Design the seal for a flush hatch, 430 x 430 mm clear, in the deck of an unattended boat that waves wash over for six months. It lies in a groove 8 mm wide and 2 mm deep, whose centreline is a 443 mm square with 36.5 mm corner radii. A flat plastic lid only 3 mm thick closes down onto the groove's rim, held by screws about 75 mm apart. The lid comes off whenever the payload is changed, and we need 100 seals a year.

With a 3 mm lid and 75 mm between screws, closing force is the problem: solid rubber would bow the lid up between them. Closed-cell foam seals at a much lower pressure and soaks up no water.

The sheet is 3 mm thick and the groove 2 mm deep, so the seal is squeezed by a third when the lid touches the rim. The lid stops on plastic, so nobody can crush the foam by overtightening. The strip is 7.5 mm wide, which leaves 0.25 mm on each side and lets it drop in without stretching.

It is cut as one closed loop, since a butt joint would be the first place to leak. Laser cutting needs no die, which suits 100 a year, and follows the groove's round corners exactly. The sheet must be soft EPDM foam, which also stands sun and salt water: neoprene and PVC foams give off toxic hydrogen chloride under the laser.

CAD program (FreeCAD, mm):

```python
"""Fore hatch gasket."""

import FreeCAD as App
import Part
from FreeCAD import Vector

FORE_HATCH = (1005, 215, 5)
HATCH_HALF = 215
HATCH_CORNER = 30
SEAL_OUT = 6.5
GASKET_T = 3
HATCH_GROOVE = 8


def hatch_outline(hatch, out):
    """A line round a hatch, that far outside its clear opening."""
    r = HATCH_CORNER + out
    x = HATCH_HALF + out - r
    y = hatch[1] + out - r
    centres = [(x, y), (-x, y), (-x, -y), (x, -y)]
    arcs = [
        Part.makeCircle(r, Vector(cx, cy, 0), Vector(0, 0, 1), 90 * i, 90 * (i + 1))
        for i, (cx, cy) in enumerate(centres)
    ]
    edges = []
    for i, arc in enumerate(arcs):
        following = arcs[(i + 1) % 4]
        start = arc.valueAt(arc.LastParameter)
        end = following.valueAt(following.FirstParameter)
        edges += [arc, Part.makeLine(start, end)]
    return Part.Wire(edges)


def band(hatch, out, width):
    """A strip along the line round a hatch."""
    outer = Part.Face(hatch_outline(hatch, out + width / 2))
    inner = Part.Face(hatch_outline(hatch, out - width / 2))
    return outer.cut(inner)


groove = HATCH_GROOVE

seal = band(FORE_HATCH, SEAL_OUT, groove - 0.5).extrude(Vector(0, 0, GASKET_T))

result = seal
Part.show(result)
```
